Non-return valve for the dirt bin of a small vacuum cleaner. Air and dirt enter the bin from below, and nothing may fall back out when the suction stops or the bin is carried to the waste.

- Opening: 8 mm front to back and 70 mm wide, in a level plastic floor.
- The flat floor reaches 3.1 mm ahead of the opening, 4 mm behind it and 5 mm past each end.
- The dirt must be thrown to the rear, so the valve is held at the front and opens upward, to 45° or more.
- It should open at 50 Pa; the fan can give about 700 Pa, and 4 litres of air a second pass.
- Dust, hair, crumbs and grit; must not rattle.
- No upkeep by the owner.
- 100,000 a year.

With only 50 Pa to open it, I leave out any hinge. A sheet of natural rubber 0.3 mm thick, cut on a steel-rule die, is both valve and hinge, and hair finds no pin to wind round.

It measures 13 x 74 mm. The front 3 mm is glued to the floor, which just fits the flat there. The rest covers the opening and laps it by 2 mm behind and at both ends, so it can't be pushed down through it.

Stiffness is what could keep it shut. Bending the free 10 mm through 45° takes about 0.026 N mm, for rubber of 2 MPa stiffness. 50 Pa on the 8 x 70 mm opening gives 0.11 N mm about the glued edge, and its own weight needs only about 5 Pa. The strain is near 1%, so it should bend many times without cracking. Its weight and spring lay it flat again when the air stops; how well it holds grit in a bin carried at a slant needs a trial.

The part in FreeCAD (millimetres):

```python
"""Flap. Glued along its front edge; it lies on the bin's mouth, and 50 Pa lift it."""

import FreeCAD as App
import Part
from FreeCAD import Vector

INLET_W = 72
CHIMNEY_X = (-19, -11)
FLAP_T = 0.3


def rect(x0, x1, y0, y1, z0, z1, r):
    """A rectangular plate from z0 to z1; r is the radius of its corners."""
    box = Part.makeBox(x1 - x0, y1 - y0, z1 - z0, Vector(x0, y0, z0))
    corners = [e for e in box.Edges if e.BoundBox.ZLength > (z1 - z0) / 2]
    return box.makeFillet(r, corners)


flap = rect(-3, CHIMNEY_X[1] - CHIMNEY_X[0] + 2, -INLET_W / 2 - 1, INLET_W / 2 + 1, 0, FLAP_T, 1)

result = flap
Part.show(result)
```
